The shoulder of a boxing robot has two motors in series. One in the torso swings the arm fore and aft; the other, in the upper arm, lifts it sideways. This part connects them.

Datum: centre of the torso motor's disc face; y outward, z up, x fore and aft.

- Torso disc: 20 mm across, eight M2 threads on a 14 mm circle, centre screw head 7.97 mm wide and 1.6 mm proud. A steel shim of 35 mm diameter surrounds it, flush with its face, and bears on this part against tipping.
- Arm motor: axis along x at y = 33, z = -7.5, with similar discs whose faces are 39.2 mm apart.
- Worst load: 25 N along x, 126 mm out from the datum. Either motor can stall at 2.45 N m.
- Painted robot, indoor use.
- Two per robot; make 600 a year.

Three discs must be joined, one flat on the torso and two facing away from each other, so the natural shape is a U: a web on the torso disc and an ear on each arm disc. I fold it from 2 mm 5052-H32 sheet.

The web is 35 mm high, the same as the shim's diameter, so the shim bears on it up to its top and bottom edges. That face stays unpainted, and so do the ears' inner faces where they lie on the arm discs: the screws hold by friction, and paint would creep and slacken them. The web takes all eight screws, because this disc carries the whole arm. The ears taper from the web to a 10 mm radius round the arm's axis.

The 25 N load makes 3.15 N m at the web. Over 41.2 mm between the ears' middles, that is 76 N of push and pull. It bends the web beyond the disc's edge over 10.6 mm, which gives about 35 MPa in a 35 x 2 mm section.

All three 8 mm eyes are reamed after folding, so folding errors don't shift the axes.

CAD program (CadQuery, mm):

```python
"""Shoulder yoke."""

from math import acos, atan2, cos, hypot, pi, sin
import cadquery as cq

T = 2
M2_FITTED = 2.15
M2_CLEAR = 2.4
SERVO_D = 34
CASE = SERVO_D / 2
DISC_D = 20
DISC_UP = 2.6
DISC_PCD = 14
DISC_EYE = 8
FORK = CASE + DISC_UP  # half the width over both discs; a fork's legs spring over their chamfers
EAR_R = DISC_D / 2
YOKE_H = 35
YOKE_OUT = 33
YOKE_DOWN = 7.5


def disc_holes(plane):
    """What mates with a servo disc: a reamed eye for its pilot, and eight M2 holes on a 14 circle, of which one is drilled close, in one jig with the eye, and clocks the bracket."""
    return (
        plane.circle(DISC_EYE / 2)
        .polarArray(DISC_PCD / 2, 45, 360, 1)
        .circle(M2_FITTED / 2)
        .polarArray(DISC_PCD / 2, 90, 270, 7)
        .circle(M2_CLEAR / 2)
    )


def ear_point(angle):
    """The point of the ear's round end at an angle about its disc."""
    return (YOKE_OUT + EAR_R * cos(angle), -YOKE_DOWN + EAR_R * sin(angle))


flat, half = FORK - T, YOKE_H / 2

# angles at which the ear's straight edges touch its round end
dy, low, high = 2 * T - YOKE_OUT, YOKE_DOWN - half, YOKE_DOWN + half
start = atan2(low, dy) + acos(EAR_R / hypot(dy, low))
end = atan2(high, dy) - acos(EAR_R / hypot(dy, high))

ear = (
    cq.Workplane("YZ", origin=(FORK, 0, 0))
    .moveTo(2 * T, half)
    .lineTo(2 * T, -half)
    .lineTo(*ear_point(start))
    .threePointArc(ear_point((start + end) / 2), ear_point(end))
    .close()
    .extrude(T)
    .cut(disc_holes(cq.Workplane("YZ", origin=(FORK, YOKE_OUT, -YOKE_DOWN))).extrude(T))
)

# a right-angle fold from the plate into the ear
c = cos(pi / 4)
fold = (
    cq.Workplane("XY", origin=(0, 0, -half))
    .moveTo(flat, 0)
    .threePointArc((flat + 2 * T * c, 2 * T - 2 * T * c), (flat + 2 * T, 2 * T))
    .lineTo(flat + T, 2 * T)
    .threePointArc((flat + T * c, 2 * T - T * c), (flat, T))
    .close()
    .extrude(YOKE_H)
)
side = ear.union(fold)

plate = (
    cq.Workplane("XZ")
    .rect(2 * flat, YOKE_H)
    .extrude(-T)
    .cut(disc_holes(cq.Workplane("XZ")).extrude(-T))
)

result = plate.union(side).union(side.mirror("YZ"))
```
